- Ties the top and bottom yokes of a three-phase choke together. One plate lies flat on the front and one on the rear of each of three limbs.
- Heights from the underside of the bottom yoke: bottom yoke 0 to 36 mm, limb to 238 mm, top yoke to 285 mm. The limb is 36 mm wide and has five magnetic gaps between 75 and 189 mm.
- An M8 bolt in a 10 mm glass sleeve crosses each yoke on the limb's centre line, at 13.5 and 265 mm. Steel clamping parts press on the plate at both yokes.
- The top yoke may settle 2 mm high or low before its bolts are tightened.
- Insulating paper and the coil go round limb and plates, so thickness lengthens every turn. The coil's eye leaves 37 mm of width.
- In a fault the coils push the top yoke up. The middle limb's two plates then share about 1,900 N.
- The coil reaches about 125 °C.
- 6,000 a year.

The plate runs right past the magnetic gaps, and that decides the material. Mild steel would carry flux round them, so I use stainless steel 304, which is non-magnetic. It is a flat strip, laser-cut and deburred.

It is 36 mm wide, like the limb, so the paper wraps over flush sides. At 285 mm long it backs both yokes over their full height and gives the clamping parts a flat seat.

The lower hole is 10.5 mm, to pass the 10 mm sleeve. The upper one is an upright slot of 10.5 x 14.5 mm. It leaves the sleeve 2.25 mm either way, which covers the 2 mm that the yoke may settle. Once the bolts are tight, their grip has to hold the slotted end, which a pull test must confirm.

A plate takes half of 1,900 N, 950 N. Beside a hole 25.5 x 2 mm of steel is left, so the stress is 950/51 = 19 MPa. The 2 mm sheet is ample for that, and the pair adds only 4 mm to the depth that the coil must go round.

The part in CadQuery (millimetres):

```python
"""Pull plate. Ties the yokes together; non-magnetic, so that it doesn't bridge the gaps.

Drawn lying flat: y runs up the limb from the underside of the bottom yoke.
HEIGHT and the names in _Z count from the floor, 9 mm lower.
"""

import cadquery as cq

LIMB_W = 36
CORE_Z = 9
BOTTOM_YOKE_H, TOP_YOKE_H = 36, 47
WINDOW_H = 202
LIMB_Z = CORE_Z + BOTTOM_YOKE_H
TOP_YOKE_Z = LIMB_Z + WINDOW_H
HEIGHT = TOP_YOKE_Z + TOP_YOKE_H
PULL_T, PULL_L = 2, HEIGHT - CORE_Z  # the same sheet also packs out the yokes' faces between the plates
PULL_SLOT_L = 14.5  # lets the top yoke seat on limbs that are up to 2 high or low
CLAMP_H = 40
FOOT_H = LIMB_Z
LOW_BOLT_Z, TOP_BOLT_Z = FOOT_H / 2, HEIGHT - CLAMP_H / 2
BOLT_HOLE = 10.5  # passes the sleeve


def plate(width, length):
    return cq.Workplane("XY").box(width, length, PULL_T, centered=(True, False, False))


holes = (
    cq.Workplane("XY")
    .pushPoints([(0, LOW_BOLT_Z - CORE_Z)])
    .circle(BOLT_HOLE / 2)
    .extrude(PULL_T)
    .pushPoints([(0, TOP_BOLT_Z - CORE_Z)])
    .slot2D(PULL_SLOT_L, BOLT_HOLE, 90)
    .extrude(PULL_T)
)

result = plate(LIMB_W, PULL_L).cut(holes)
```
